- Four walls of a box that keeps a machine's 230 V supply apart from its controls.
- Datum: lower end, middle of the wall that lies on the control box.
- Control box: four M4 studs at ±22 mm across, 12 and 115 mm up, standing 9 mm out. A cable passes 14 mm up, through a grommet whose 11 mm head needs a hole in this wall.
- Top and bottom plates: 67 x 100 mm, each with four M4 x 12 screws at ±27.5 and ±44 mm from the centre.
- Supply module: 28 x 51 x 78 mm, against the datum wall, held by two M3 screws 40.5 and 95.5 mm up.
- A fuse holder and a cable gland enter from below.
- All metal must be earthed, with two M4 earth studs on one side wall.
- 150 a year.

A closed tube with the same section all along suits an extrusion. Each box is a 123 mm length of 6063 profile, sawn, then drilled and tapped in a jig. There are no seams to weld or seal around the mains parts.

The outline of 67 x 100 mm matches the end plates. Walls are 3 mm. Round bosses of 10 mm run up the corners and take M4 threads, 11 mm deep at both ends, so the plates need no brackets. Inside, 61 mm of depth leaves 33 mm beside the module for fuse holder and wires.

The length leaves room for a nut on the upper stud at 115 mm. The module's screws are countersunk from outside, because that wall lies flat on the control box. Two 4 mm holes in a side wall take the pressed earth studs. Three ribs, 2 mm proud, run along the same wall.

The part in FreeCAD (millimetres):

```python
"""Supply sleeve. The origin is at the lower end, in the middle of the tube; the outer face of the wall on the control box is at x = -33.5."""

from math import radians, tan
import FreeCAD as App
import Part
from FreeCAD import Vector

UP = Vector(0, 0, 1)
DOWN = Vector(0, 0, -1)
FRONT = Vector(-1, 0, 0)
FAR = Vector(0, 1, 0)


def four(a, b):
    return [(-a, -b), (a, -b), (a, b), (-a, b)]


def pair(a, *others):
    return [(side * a, b) for b in others for side in (-1, 1)]


M3, M4 = (3, 0.5), (4, 0.7)
TAP_DRILL = {M4: 3.3}
CLEARANCE = {M3: 3.4, M4: 4.5}
HEAD_CONE = 2.24  # ISO 10642: head diameter over thread diameter
BOX_W = 100
SUPPLY_L = 67
SUPPLY_H = 123
SUPPLY_R = 3
SUPPLY_WALL = 3
SUPPLY_CORNERS, SUPPLY_BOSS, SUPPLY_RIBS = four(27.5, 44), 5, (8, 16, 24)
SUPPLY_STUDS, SUPPLY_EYE, GROMMET_D = pair(22, 12, 115), (0, 14), 9
MODULE_Z = 68
MODULE_SCREWS = [(0, -27.5), (0, 27.5)]
WALL_EARTHS = [(-6, 22), (-6, 90)]


def on(out, level, pairs):
    """Points on the face that looks along out; each pair gives the other two coordinates."""
    axis = [abs(v) for v in out].index(1)
    return [Vector(*p[:axis], level, *p[axis:]) for p in pairs]


def holes(points, out, d, depth):
    return [Part.makeCylinder(d / 2, depth, p, out * -1) for p in points]


def drilled(points, out, d, depth):
    """Blind holes that end in the drill's point."""
    tips = [Part.makeCone(d / 2, 0, d / 2 / tan(radians(70)), p - out * depth, out * -1) for p in points]
    return holes(points, out, d, depth) + tips


def tapped(points, out, thread, depth):
    """Blind threads, drilled three pitches deeper."""
    return holes(points, out, thread[0], depth) + drilled(points, out, TAP_DRILL[thread], depth + 3 * thread[1])


def countersunk(points, out, thread, through):
    head = HEAD_CONE * thread[0]
    cones = [Part.makeCone(head / 2, 0, head / 2, p, out * -1) for p in points]
    return holes(points, out, CLEARANCE[thread], through) + cones


def block(length, width, x=0, y=0):
    """An upright block of the sleeve's height, centred on x, y."""
    return Part.makeBox(length, width, SUPPLY_H, Vector(x - length / 2, y - width / 2, 0))


def rounded_block(length, width, r, x=0, y=0):
    body = block(length, width, x, y)
    return body.makeFillet(r, [e for e in body.Edges if e.BoundBox.ZLength > SUPPLY_H / 2])


def supply_profile():
    tube = rounded_block(SUPPLY_L, BOX_W, SUPPLY_R)
    tube = tube.cut(block(SUPPLY_L - 2 * SUPPLY_WALL, BOX_W - 2 * SUPPLY_WALL))
    # The seam of each boss is turned into the wall
    bosses = [
        Part.makeCylinder(SUPPLY_BOSS, SUPPLY_H, Vector(x, y, 0)).rotated(Vector(x, y, 0), UP, 180 if x < 0 else 0)
        for x, y in SUPPLY_CORNERS
    ]
    ribs = [rounded_block(3, 4, 0.8, x, BOX_W / 2) for x in SUPPLY_RIBS]
    return tube.fuse(bosses + ribs).removeSplitter()


sleeve = supply_profile()
sleeve = sleeve.cut(
    tapped(on(UP, SUPPLY_H, SUPPLY_CORNERS), UP, M4, 11)
    + tapped(on(DOWN, 0, SUPPLY_CORNERS), DOWN, M4, 11)
)
sleeve = sleeve.cut(holes(on(FRONT, -SUPPLY_L / 2, SUPPLY_STUDS), FRONT, CLEARANCE[M4], SUPPLY_WALL))
sleeve = sleeve.cut(holes(on(FRONT, -SUPPLY_L / 2, [SUPPLY_EYE]), FRONT, GROMMET_D + 3, SUPPLY_WALL))
module_screws = [(y, z + MODULE_Z) for y, z in MODULE_SCREWS]
sleeve = sleeve.cut(countersunk(on(FRONT, -SUPPLY_L / 2, module_screws), FRONT, M3, SUPPLY_WALL))
sleeve = sleeve.cut(holes(on(FAR, BOX_W / 2, WALL_EARTHS), FAR, M4[0], SUPPLY_WALL))

result = sleeve
Part.show(result)
```
